Inside a robot's forearm a 1.3 kg servo motor lies crosswise in a window and drives the wrist by a belt that pulls up to 73 N; 300 arms a year each need one plate to carry it. From the motor's axis, with x along the forearm away from the wrist, the forearm's flat web has a window 66 long and 63 wide and M4 threads at (−40.4, ±22) and (41.6, ±12), and an M4 jack screw on the centreline, 3.5 mm above the web, pushes in the +x direction to tighten the belt. The motor has a 60 mm square flange, a pilot 50 mm across and 3 high and M4 clearance holes on a 70 circle at 45 degrees, hangs through the window, and must travel 2 mm each way.

The motor hangs in the window, so the plate has to bridge it and slide. A flat 5 mm piece of mild steel does that: laser-cut, tapped in a jig, tumbled and blackened.

It is 99 long and 60 wide, and rests on the web for 16 mm at one end of the window and 17 at the other. The far end narrows to 36 mm.

The motor's pilot sits in a 50.3 mm hole, and its screws enter four M4 threads from below. Slots 4.5 wide, with 4 mm between end centres, allow 2 mm each way. The motor's flange then still clears the ends of the window by 1 mm.

The end toward the wrist is a straight edge, square to the belt, for the jack screw. At 3.5 mm up, the screw's centre meets the 5 mm edge, so the belt is tightened by a thread before the plate is clamped.

The part in build123d (millimetres):

```python
"""J5 motor plate."""

import math
from collections import namedtuple
from build123d import *

Holes = namedtuple("Holes", "plane spots d depth kind", defaults=["drill"])  # kind: drill, flat, ream, slot, tap or tap through
Servo = namedtuple("Servo", "name frame length flange pilot pilot_h pcd screw shaft reach key end_screw swivel grams")
Belt = namedtuple("Belt", "teeth driven driver centres")
PITCH = {3: 0.5, 4: 0.7, 5: 0.8, 6: 1, 8: 1.25, 10: 1.5, 12: 1.75, 16: 2, 32: 1.5}
PLUGS = {10: (1, 8, 14, 5), 16: (1.5, 12, 21, 8)}  # DIN 908: fine pitch, length, collar, key
CLEAR = {3: 3.4, 4: 4.5, 5: 5.5, 6: 6.6, 8: 9, 10: 11}
DOWEL_FLOAT, DOWEL_PLAY = 0.6, 0.02  # for dowel slots, of which this plate has none


def facing(way, at=(0, 0, 0)):
    """The plane through a point that looks along one of the six directions."""
    normal = [(axis == way[1]) * (1 if way[0] == "+" else -1) for axis in "XYZ"]
    return Plane(at, x_dir=(0, 1, 0) if way[1] == "X" else (1, 0, 0), z_dir=normal)


def polar(radius, angle):
    return radius * math.cos(math.radians(angle)), radius * math.sin(math.radians(angle))


def circle_of(pcd, count, start=0):
    return [polar(pcd / 2, start + k * 360 / count) for k in range(count)]


def motor_spots(motor, turn=0):
    return circle_of(motor.pcd, 4, 45 + turn)


M4 = Servo("AC servo motor 60 frame, 220 V 400 W 1.27 N m", 60, 136, 7, 50, 3, 70, 4, 14, 30, 5, 5, 0, 1750)  # a heavier motor with the same flange, pilot and holes as the one on this plate
B5 = Belt(145, 46, 34, 157.4)
MOTOR_PLATE_T = 5
SLOT_L = 4
MOTOR_PLATE_TAPS = Holes(Plane.XY.offset(MOTOR_PLATE_T), motor_spots(M4), M4.screw, MOTOR_PLATE_T, "tap through")
FLOOR_X = 54
FAR_FLOOR = facing("-X", (-FLOOR_X, 0, 0))
WEB_T = 7
PLATE5_TAPS = Holes(FAR_FLOOR, [(117, 22), (117, -22), (199, -12), (199, 12)], 4, WEB_T, "tap through")
PLATE5_SLOTS = [(u - B5.centres, v) for u, v in PLATE5_TAPS.spots]
PLATE5_OUTLINE = [(-49, 30), (30, 30), (50, 18)]  # half of it, about the motor


def rod(plane, d, low, high, spots=((0, 0),), mode=Mode.ADD):
    """Cylinders between two heights over the plane."""
    with Locations(plane.offset((low + high) / 2)):
        with Locations(*spots):
            Cylinder(d / 2, abs(high - low), mode=mode)


def tap_drill(holes):
    """Diameter and depth of the hole under a thread."""
    pitch = PLUGS[holes.d][0] if holes.d in PLUGS and holes.kind == "tap through" else PITCH[holes.d]
    return holes.d - pitch, holes.depth + 2 * pitch


def dowel_slot(holes):
    with BuildSketch(holes.plane) as slot:
        with Locations(*holes.spots):
            SlotCenterToCenter(DOWEL_FLOAT, holes.d + DOWEL_PLAY)
    extrude(slot.sketch, -holes.depth, mode=Mode.SUBTRACT)


def drill(*patterns):
    for holes in patterns:
        if holes.kind == "slot":
            dowel_slot(holes)
        else:
            rod(holes.plane, holes.d, -holes.depth, 0, holes.spots, Mode.SUBTRACT)
        if holes.kind == "tap":
            core, depth = tap_drill(holes)
            rod(holes.plane, core, -depth, 0, holes.spots, Mode.SUBTRACT)


def motor_plate_outline(plane):
    with BuildSketch(plane) as outline:
        Polygon(*[(u, -v) for u, v in PLATE5_OUTLINE], *PLATE5_OUTLINE[::-1], align=None)
        fillet(vertices(), 5)
    return outline.sketch


outline = motor_plate_outline(Plane.XY)
slots = PLATE5_SLOTS

with BuildPart() as plate:
    extrude(outline, MOTOR_PLATE_T)
    with BuildSketch():
        Circle(M4.pilot / 2 + 0.15)
        with Locations(*slots):
            SlotCenterToCenter(SLOT_L, CLEAR[4])
    extrude(amount=MOTOR_PLATE_T, mode=Mode.SUBTRACT)
    drill(MOTOR_PLATE_TAPS)

result = plate.part
```
